This bar ties the two legs of a walking robot's segment together, so that one rises as the other goes down. A crank pushes it from the middle.

Datum: midway between the two leg pivots, on the bar's rear face.
- Leg pivots: 46 mm to each side. Each is a 4.5 mm steel sleeve whose collar bears on the rear face. The bar holds the sleeve over 9.8 mm, and an M3 lock nut, 5.5 mm across flats, closes its front end. The leg turns on the sleeve from 0.9 to 8.9 mm behind the rear face.
- Crank: carries an acetal block, 8 x 8 mm and 5 mm thick, from 0.1 to 5.1 mm ahead of the rear face. Relative to the bar, the block's centre moves between 0.6 and 2.0 mm below the pivot line, and the bar tilts up to 5°. The block's pin ends in an M3 lock nut, from 5.2 to 9.2 mm ahead of the rear face, which moves with the block.
- The block must slide freely up and down with no more than 0.1 mm of play sideways.
- Sideways force from a stalled crank: up to 202 N.
- Yearly need: 10.

The load runs along the bar, so it is printed flat in solid PLA and the layers carry it lengthwise. The bar is 8 x 6 mm: 202 / 48 = 4.2 MPa at stall in plain push or pull. The legs hold the sleeves behind the bar, 7.9 mm from its middle, which bends it as well. Its section modulus is 8 x 6² / 6 = 48 mm³, so that adds up to 202 x 7.9 / 48 = 33 MPa if one leg takes the whole force and the pivots don't steady the bar's ends. Together that is 37 MPa, against some 50 MPa for solid PLA; that has to be tested.

The block needs a guide with under 0.1 mm of play, finer than a print holds. The slot is printed tight and milled to 8.08 mm. It is 13 mm long and centred 1.5 mm below the pivot line, which leaves at least 1.5 mm beyond the block at either end of its travel. Round the slot the bar widens to 18 x 20 mm, so 5 mm of material stands beside each flank.

The sleeves need 9.8 mm of seat, more than the bar's thickness. Each end therefore has a round boss 11.2 mm long, whose last 1.4 mm is a hexagon pocket that keeps the lock nut from turning. Both eyes are drilled to 4.55 mm for glue.

The part in CadQuery (millimetres):

```python
"""Cross link."""

import math
import cadquery as cq

FIT = 0.2  # a nut pocket is this much wider across flats than its nut
LEAD = 0.4  # lead-in chamfers
M3_NUT_AF = 5.5
NUT_SUNK = 1.4  # a hexagon pocket this deep keeps a nut from turning
SLEEVE_D = 4.5
HIP_GRIP = 9.8
GLUED = 0.05
SLEEVE_SEAT = SLEEVE_D + GLUED
HIP_Y = 57
LINK_T, LINK_W, LINK_EYE_R = 6, 8, 5
BLOCK_W = 8
BLOCK_EDGE = 0.3
SLOT_W, SLOT_L, SLOT_R, SLOT_Z = BLOCK_W + 0.08, 13, 1.8, -1.5
SLOT_BOSS, SLOT_BOSS_R = (18, 20), 5
LEVER = 26
LEVER_SLOPE = 65


def cos(degrees):
    return math.cos(math.radians(degrees))


LINK_HALF = HIP_Y - LEVER * cos(LEVER_SLOPE)


def rounded_block(width, length, r):
    """A block with rounded corners around the slot's centre, as thick as the link."""
    return (
        cq.Workplane("YZ", origin=(0, 0, SLOT_Z))
        .rect(width, length)
        .extrude(LINK_T)
        .edges("|X")
        .fillet(r)
    )


def nut_pocket(x, y, across, depth=NUT_SUNK):
    """Hexagon pocket with a lead-in; the flats of the nut look sideways."""
    r = (across + FIT) / 2
    lead_in = cq.Solid.makeCone(
        r + FIT, r - FIT, 2 * FIT, cq.Vector(x, y, 0), cq.Vector(-1, 0, 0)
    )
    return (
        cq.Workplane(cq.Plane(origin=(x, y, 0), xDir=(0, 0, 1), normal=(1, 0, 0)))
        .polygon(6, 2 * r / cos(30))
        .extrude(-depth)
        .union(cq.Workplane(obj=lead_in))
    )


eyes, boss = [(y, 0) for y in (-LINK_HALF, LINK_HALF)], HIP_GRIP + NUT_SUNK

link = (
    cq.Workplane("YZ")
    .rect(2 * LINK_HALF, LINK_W)
    .extrude(LINK_T)
    .union(rounded_block(*SLOT_BOSS, SLOT_BOSS_R))
)
# the four inner corners between bar and slot boss
link = (
    link.edges("|X")
    .edges(
        cq.selectors.BoxSelector(
            (-1, -SLOT_BOSS[0] / 2 - 1, -LINK_W / 2 - 0.1),
            (LINK_T + 1, SLOT_BOSS[0] / 2 + 1, LINK_W / 2 + 0.1),
        )
    )
    .fillet(2)
)
link = link.faces(">X").edges().chamfer(LEAD)

link = link.cut(rounded_block(SLOT_W, SLOT_L, SLOT_R))
link = (
    link.faces("<X")
    .edges(
        cq.selectors.BoxSelector(
            (-1, -SLOT_W / 2 - 1, SLOT_Z - SLOT_L / 2 - 1),
            (1, SLOT_W / 2 + 1, SLOT_Z + SLOT_L / 2 + 1),
        )
    )
    .chamfer(BLOCK_EDGE)
)

link = link.union(cq.Workplane("YZ").pushPoints(eyes).circle(LINK_EYE_R).extrude(boss))
link = (
    link.faces("<X")
    .workplane(origin=(0, 0, 0))
    .pushPoints(eyes)
    .cskHole(SLEEVE_SEAT, SLEEVE_SEAT + 2 * LEAD, 90)
)
for y, _ in eyes:
    link = link.cut(nut_pocket(boss, y, M3_NUT_AF))

result = link
```
